This end fitting joins a thin-walled vacuum bellows to a KF40 port; 6,000 are needed a year, for service at 1e-8 mbar and up to 150 °C. Measured from the sealing face, it needs a 55 mm rim 3 mm thick with a 15° tapered back, a 41.2 mm recess for a centring collar 41 mm across and 2 mm long, and a neck of 44.5 mm at most where the clamp reaches, 6.55 mm back. The bellows has a 39.5 mm bore and a 0.25 mm wall of 316L stainless; its cylindrical end, 53.95 mm outside with the edge turned in by 1 mm, must stop 13.5 mm from the sealing face and be joined leak-tight, carrying either 320 N along the axis or 174 N together with 11 N·m of bending.

The bellows' end is wider than the neck allowed under the clamp, so the body is a neck with a cone behind it. I turn it from 304 heavy-wall tube: it is weldable to 316L, needs no coating in vacuum, and the 39.5 mm bore need not be cut from solid.

The recess is 2.5 mm deep, 0.5 mm more than the collar. The neck runs straight to 8.4 mm, past the clamp, and the cone then rises at 50° to the axis.

A seat 54 mm across centres the bellows with 0.025 mm a side, and its floor at 13.5 mm stops it. The lip round the seat is 0.75 mm thick, three times the bellows' wall, so a laser can melt both together without wire.

The thinnest section, about 0.6 mm at the seat's corner, sees 11,000 / (π × 27² × 0.6) + 174 / (π × 54 × 0.6) = 10 MPa, not counting local bending from the bellows' wall. Welding sets the lip's thickness, not this load.

The part in CadQuery (millimetres):

```python
"""Flange. Sealing face on z = 0, weld lip on top."""

from math import radians, tan
import cadquery as cq

BORE_D = 39.5  # through the flanges and the roots of the folds
RIM_D, RIM_T, RIM_TAPER = 55, 3, 15
RECESS_D, RECESS_DEPTH = 41.2, 2.5
NECK_D = 44.5
FLANGE_L, CONE_ANGLE = 15, 50
LIP_D, LIP_L = 55.5, 1.7  # this lip is kept to 3 plies thick for the weld
SEAT_D, SEAT_DEPTH, SEAT_BREAK = 54, 1.5, 0.1  # the seat centres the cuff, holds it round and sets the length
NECK_FILLET, LIP_FILLET, EDGE_BREAK = 0.6, 0.4, 0.2
NECK_START = RIM_T + (RIM_D - NECK_D) / 2 * tan(radians(RIM_TAPER))
NECK_END = FLANGE_L - LIP_L - (LIP_D - NECK_D) / 2 / tan(radians(CONE_ANGLE))
SEAT_Z = FLANGE_L - SEAT_DEPTH


def corners_at(section, *diameters):
    """The corners of a half section on these diameters."""
    return section.reset().vertices().filter(lambda v: round(2 * v.Center().x, 3) in diameters)


def corner_near(section, diameter, z):
    """The corner of a half section at this diameter and height."""
    return section.reset().vertices(cq.selectors.NearestToPointSelector((diameter / 2, z, 0)))


outline = cq.Wire.makePolygon(
    [cq.Vector(x, z, 0) for x, z in (
        (RECESS_D / 2, 0), (RIM_D / 2, 0), (RIM_D / 2, RIM_T),
        (NECK_D / 2, NECK_START), (NECK_D / 2, NECK_END),
        (LIP_D / 2, FLANGE_L - LIP_L), (LIP_D / 2, FLANGE_L),
        (SEAT_D / 2, FLANGE_L), (SEAT_D / 2, SEAT_Z), (BORE_D / 2, SEAT_Z),
        (BORE_D / 2, RECESS_DEPTH), (RECESS_D / 2, RECESS_DEPTH),
    )],
    close=True,
)

section = cq.Sketch().face(outline)
section = corners_at(section, NECK_D).fillet(NECK_FILLET)
section = corners_at(section, LIP_D).fillet(LIP_FILLET)
section = corners_at(section, RIM_D, BORE_D).chamfer(EDGE_BREAK)
section = corner_near(section, RECESS_D, 0).chamfer(EDGE_BREAK)  # lead-in for the centring ring
section = corner_near(section, SEAT_D, FLANGE_L).chamfer(SEAT_BREAK)  # lead-in for the cuff

flange = cq.Workplane("XZ").placeSketch(section.reset()).revolve(360, (0, 0, 0), (0, 1, 0))

result = flange
```
